A robot's wheel turns on a fixed axle, which lies in a slot open at the bottom of an aluminium carrier. This part closes the slot from below and holds the axle still.

- Axle: Ø19 with two flats 17 apart; the lower flat is 8.5 mm below the axle's centre and 8.5 mm wide.
- Carrier's foot: 30 mm along the axle, 56 across, 8 mm below the axle's centre. It has four M6 threads, 15 deep, at ±7 along and ±19 across.
- The motor's 15 N m peak torque must not rock the axle.
- Nothing may hang lower than 40 mm under the axle's centre.
- Damp floors, cleaned with disinfectant.
- 600 a year.

The axle's flat stands 0.5 mm proud of the carrier's foot. A plain flat block therefore bears on the axle alone, and all of the screws' pull becomes clamping force.

At 6 N m each M6 pulls about 6 / (0.2 × 0.006) = 5 kN, so 20 kN in all. On a flat 8.5 mm wide, an edge starts to unload at 20,000 × 8.5 / 6 = 28 N m, well above 15.

That pull bends the block over the axle: 10 kN a side at 16.9 mm, on a section 30 × 16, gives 132 MPa. Bar 12 mm thick would reach 234 MPa, the yield of S235, so it is 16.

The section is a stock flat bar. I saw off 56 mm, drill four 6.6 mm holes in a jig, tumble it and zinc plate it against the damp. Block and screw heads end about 31 mm below the axle's centre.

The model, in CadQuery:

```python
"""Axle cap. Bridges the axle's flat and stands clear of the carrier, so that all of its screws' pull clamps the axle.

Millimetres; x runs along the axle, and z = 0 is the block's underside, 24.5 below the axle's centre.
"""

import cadquery as cq

CLEAR = {3: 3.4, 4: 4.5, 5: 5.5, 6: 6.6}


def corners(x, y, about=(0, 0)):
    return [(about[0] + i * x, about[1] + j * y) for j in (-1, 1) for i in (-1, 1)]


CARRIER_W = 30
CARRIER_STEM = 56
CAP_SCREWS = corners(7, 19)
AXLE_CAP_T = 16

cap = (
    cq.Workplane("XY")
    .rect(CARRIER_W, CARRIER_STEM)
    .pushPoints(CAP_SCREWS)
    .circle(CLEAR[6] / 2)
    .extrude(AXLE_CAP_T)
)

result = cap
```
